This part carries a touch screen on the mast of a driverless stacker and gives the screen's sheet housing something to screw to. In mm: x from the steering axis toward the mast, y from the centre line, z from the floor.

- Mast: four welded pads with M6 threads, faces at x 195, y ±276, z 980 and 1,380. Between them the inner mast slides up and down, its nearest face at x 203; the heads of the screen's screws must stay clear of it.
- Screen: 4.5 kg, VESA 100 (four M4, 100 square), centred at y 0, z 1,187. It is 502 x 322 and 49 deep.
- Housing: slides over from the front. Inner faces at y ±300.3, top at z 1,495, shoulders rounded from z 1,452 up, front at x 143.
- Each flank of the housing takes M5 screws at x 170, z 1,338 and 1,388. A lamp adds two more at z 1,224 and 1,308, and its lead passes at z 1,266.
- A cover lies below, at z 891.
- Build rate: 300 trucks a year, one each.

Screen and housing both need support, one from behind and the other from the sides. A sheet folded to a shallow U gives both: 2 mm DC01, laser-cut, two folds, powder-coated.

The back lies on the mast pads. It has the four 4.5 holes of the VESA pattern, and 7.5 holes for the M6 pad screws; their play takes up the error of welded pads.

The flanks stand 600 apart over their outsides, 0.3 inside the housing on each side, and reach 44 forward to x 151. Each has four 6.4 holes for M5 clinch nuts, because 2 mm of sheet is too thin for a thread, and a 12 hole for the lamp's lead.

The flanks end at z 1,445, before the housing's shoulders begin to curve. Above that only the back runs on, slightly narrower, to z 1,493, with corners of 41 that follow the curve. The lower edge stays 4 above the cover.

The model, in FreeCAD:

```python
"""Screen tray."""

import FreeCAD as App
import Part
from FreeCAD import Vector

SIDES = (-1, 1)
CLINCH_HOLE = 6.4  # for an M5 clinch nut
HALF = 400
BULK_X, BULK_T = 188, 12
BACK_X = BULK_X + BULK_T
LEDGE_Z = 891
MAST_X = 260
MAST_HALF = 300
RAIL_D = 110
PAD_Y = 276
TRAY_PADS = (980, 1380)
RAIL_BACK = MAST_X - RAIL_D / 2
HOUSE_X = 141
HOUSE_TOP = 1497
HOUSE_R = 45
SHEET = 2
SCREEN_Z = 1187
VESA = 100
HOUSE_SCREW_X, HOUSE_SCREWS = 170, (1338, 1388)
LAMP_Z, LAMP_HOLES = 1266, 84
TRAY_PAD_T = 10  # keeps the screen's screws out of the inner mast's way
TRAY_X = RAIL_BACK - TRAY_PAD_T


def four(dx, dy, at=(0, 0)):
    return [(at[0] + a * dx / 2, at[1] + b * dy / 2) for a in SIDES for b in SIDES]


def two(dx, dy, at=(0, 0)):
    return [(at[0] + s * dx / 2, at[1] + s * dy / 2) for s in SIDES]


def block(x0, x1, half, z0, z1, r):
    """A box about the XZ plane, its two upright edges at x1 rounded."""
    box = Part.makeBox(x1 - x0, 2 * half, z1 - z0, Vector(x0, -half, z0))
    edges = [e for e in box.Edges if abs(e.CenterOfMass.x - x1) < 0.01 and abs(e.CenterOfMass.y) > 1]
    return box.makeFillet(r, edges)


def holes_x(d, spots):
    """Cutters along x through the back, at (y, z)."""
    return [Part.makeCylinder(d / 2, BACK_X, Vector(0, y, z), Vector(1, 0, 0)) for y, z in spots]


def holes_y(d, spots):
    """Cutters along y through both sides, at (x, z)."""
    return [Part.makeCylinder(d / 2, 2 * HALF, Vector(x, -HALF, z), Vector(0, 1, 0)) for x, z in spots]


TRAY_SCREWS = [(s * PAD_Y, z) for s in SIDES for z in TRAY_PADS]
SIDE_SCREWS = [(HOUSE_SCREW_X, z) for z in HOUSE_SCREWS]
LAMP_SCREWS = two(0, LAMP_HOLES, (HOUSE_SCREW_X, LAMP_Z))

front = HOUSE_X + 10
bottom = LEDGE_Z + 4
fold_top = bottom + 550

# The sheet folded to a U
tray = block(front, TRAY_X, MAST_HALF, bottom, fold_top, 2 * SHEET)
tray = tray.cut(block(front - 1, TRAY_X - SHEET, MAST_HALF - SHEET, bottom - 1, fold_top + 1, SHEET))

# The back goes on up above the sides
top_half = MAST_HALF - 2 * SHEET
top_z = HOUSE_TOP - 4
top = Part.makeBox(SHEET, 2 * top_half, top_z - fold_top, Vector(TRAY_X - SHEET, -top_half, fold_top))
corners = [e for e in top.Edges if abs(e.CenterOfMass.z - top_z) < 0.01 and abs(e.CenterOfMass.y) > 1]
top = top.makeFillet(HOUSE_R - 4, corners)
tray = tray.fuse(top).removeSplitter()

cutters = holes_x(7.5, TRAY_SCREWS)
cutters += holes_x(4.5, four(VESA, VESA, (0, SCREEN_Z)))
cutters += holes_y(CLINCH_HOLE, SIDE_SCREWS + LAMP_SCREWS)
cutters += holes_y(12, [(HOUSE_SCREW_X, LAMP_Z)])

result = tray.cut(cutters)
Part.show(result)
```
